A servo stands shaft down on a robot's turret and drives a large gear well below its flange. Design the pinion on its shaft; the yearly need is 300.

Depths are measured down from the motor's mounting face.
- Shaft: 24 mm, from a shoulder at 10 to its end at 55, with an M8 thread in the end. Key 8 × 7 × 36, its middle at 32, standing 3 mm out of the shaft.
- Mating gear: 89 teeth, module 2, 20°, its axis 115 mm away, teeth from 63 to 79 deep.
- Housing: a round passage of 62 mm, with its floor at 84. Motor and pinion go in together from above.
- Torque: 38 N m at peak, both ways, at up to 4820 rpm, in grease.
- The shop has no gear grinder.

The gear lies deeper than the shaft reaches, so the teeth must hang past the shaft's end. A 40 mm hub runs from the shoulder at 10 down to the toothed rim, which spans 62 to 80 and overlaps the gear by 1 mm at each side.

The centre distance gives 26 teeth. Their 56 mm outside diameter passes the 62 mm hole. The peak force is 38 / 0.026 = 1.46 kN, or 132 MPa at the root over the gear's 16 mm face, so I use 16MnCr5, hobbed and case-hardened with the flanks left as they are.

The 24 bore ends at 68. Below it a recess 32 across and 12 deep takes the end screw's head and a thick washer, so nothing stands out toward the floor at 84. It still leaves 7.5 mm under the tooth roots. The keyway runs right through the bore and leaves 4.7 mm of hub above it.

CAD program (build123d, mm):

```python
"""Pinion 1."""

import math
from typing import NamedTuple
from build123d import *

LEAD = 0.5  # lead-in chamfer
KEYS = {10: (3, 3, 1.8), 14: (5, 5, 3), 19: (6, 6, 3.5), 24: (8, 7, 4)}  # DIN 6885 by shaft: width, height, depth in the shaft
KEY_PLAY = 0.3  # over the key's back


class Servo(NamedTuple):
    """A servo with brake and absolute encoder: z = 0 on its flange, shaft to -z, plug to +x."""

    name: str
    frame: float
    notch: float
    plate: float  # across the flange
    flange: float
    pilot: tuple  # diameter, height
    screws: tuple  # thread, pitch circle
    shaft: tuple  # diameter, length, shoulder, end thread
    key: tuple  # length, middle
    ends: tuple  # of stator, brake and encoder
    drums: tuple  # diameters of brake and encoder, if they are round
    plug: tuple  # middle, length, width, height, socket diameter, socket end; without a socket, a lead comes out of it
    grams: tuple  # stator, rotor, brake, encoder


def face(axis, at, way=1, turn=0):
    """The plane across an axis at that station, looking along it or back, turned about it."""
    return Plane(axis.origin + axis.z_dir * at, axis.x_dir.rotate(Axis((0, 0, 0), axis.z_dir), turn), axis.z_dir * way)


def polar(radius, angle):
    return radius * math.cos(math.radians(angle)), radius * math.sin(math.radians(angle))


BIG_SERVO = Servo("AC servo motor 130 frame 220 V 4 kW 12.7 N m at 3000 rpm, 5000 rpm at most, with shaft seal, thermal protector, 24 V brake and absolute encoder", 128, 25, 128, 12, (110, 5), (8, 145), (24, 55, 10, 8), (36, 32), (166, 195, 238), (120, 80), (122, 64, 44, 98, 36, 122), (8000, 3100, 1600, 500))
TEETH_1, MODULE_1 = (26, 89), 2
PINION_1_TEETH, PINION_1_WEB = (-80, -62), -68
PINION_1_SHAPE = ((12, -10, LEAD), (20, -10, LEAD), (20, PINION_1_TEETH[1]), (28, PINION_1_TEETH[1], LEAD), (28, PINION_1_TEETH[0], LEAD), (16, PINION_1_TEETH[0], LEAD), (16, PINION_1_WEB), (12, PINION_1_WEB))


def outline(corners):
    """A face through the corners; a third number rounds that corner."""
    with BuildSketch() as sketch:
        with BuildLine():
            Polyline(*[c[:2] for c in corners], close=True)
        make_face()
        for x, y, radius in (c for c in corners if len(c) > 2):
            fillet(sketch.vertices().sort_by_distance((x, y, 0))[0], radius)
    return sketch.sketch


def chamfered(corners):
    """The corners of a turned shape; a third number chamfers that corner."""
    points = []
    for before, here, after in zip(corners[-1:] + corners[:-1], corners, corners[1:] + corners[:1]):
        for other in (before, after) if len(here) > 2 else (here,):
            share = here[2] / math.dist(here[:2], other[:2]) if len(here) > 2 else 0
            points.append((here[0] + (other[0] - here[0]) * share, here[1] + (other[1] - here[1]) * share))
    return tuple(points)


def revolved(corners, plane=Plane.XY):
    """The corners (radius, station) turned about the plane's normal."""
    with BuildPart() as part:
        with BuildSketch(Plane(plane.origin, plane.x_dir, -plane.y_dir)):
            add(outline(corners))
        revolve(axis=Axis(plane.origin, plane.z_dir))
    return part.part


def prism(sketch, plane, amount, taper=0, both=False):
    with BuildPart() as part:
        with BuildSketch(plane):
            add(sketch)
        extrude(amount=amount, taper=taper, both=both)
    return part.part


def oblong(u0, u1, v0, v1, radius):
    return outline([(u, v, radius) if radius else (u, v) for u, v in ((u0, v0), (u1, v0), (u1, v1), (u0, v1))])


def keyway_end(shaft):
    return shaft / 2 + KEYS[shaft][1] - KEYS[shaft][2] + KEY_PLAY


def keyway(shaft, start, end):
    return prism(oblong(0, keyway_end(shaft), -KEYS[shaft][0] / 2, KEYS[shaft][0] / 2, 0), face(Plane.XY, start), end - start)


def flank(teeth, module, backlash):
    """One flank of a 20 degree involute tooth from root to tip: radius, and angle from the tooth's middle."""
    pitch, pressure = teeth * module / 2, math.radians(20)
    base, root, tip = pitch * math.cos(pressure), pitch - 1.25 * module, pitch + module
    involute = lambda r: math.tan(math.acos(min(base / r, 1))) - math.acos(min(base / r, 1))
    half = (math.pi * module / 2 - backlash) / (2 * pitch) + involute(pitch)
    return [(r, math.degrees(half - involute(r))) for r in (root + (tip - root) * k / 5 for k in range(6))]


BACKLASH = 0.08  # the spur gears' flanks stay as hobbed and hardened, for want of a gear grinder


def tooth_gaps(teeth, module, start, end):
    """What the hob takes from a blank; a tooth stands on +x."""
    side, step = flank(teeth, module, BACKLASH), 360 / teeth
    with BuildPart() as part:
        with BuildSketch(face(Plane.XY, start)):
            Circle(side[-1][0] + 1)
            with BuildLine():
                for k in range(teeth):
                    rising, falling = [[polar(r, k * step + way * a) for r, a in side] for way in (-1, 1)]
                    Spline(*rising)
                    Polyline(rising[-1], polar(side[-1][0] + 0.3, k * step), falling[-1])
                    Spline(*falling)
                    Line(falling[0], polar(side[0][0], (k + 1) * step - side[0][1]))
            make_face(mode=Mode.SUBTRACT)
        extrude(amount=end - start)
    return part.part


def make_turned(shape):
    return revolved(chamfered(shape))


with BuildPart() as part:
    add(make_turned(PINION_1_SHAPE))
    add(tooth_gaps(TEETH_1[0], MODULE_1, *PINION_1_TEETH), mode=Mode.SUBTRACT)
    add(keyway(BIG_SERVO.shaft[0], PINION_1_TEETH[0], 0), mode=Mode.SUBTRACT)

result = part.part
```
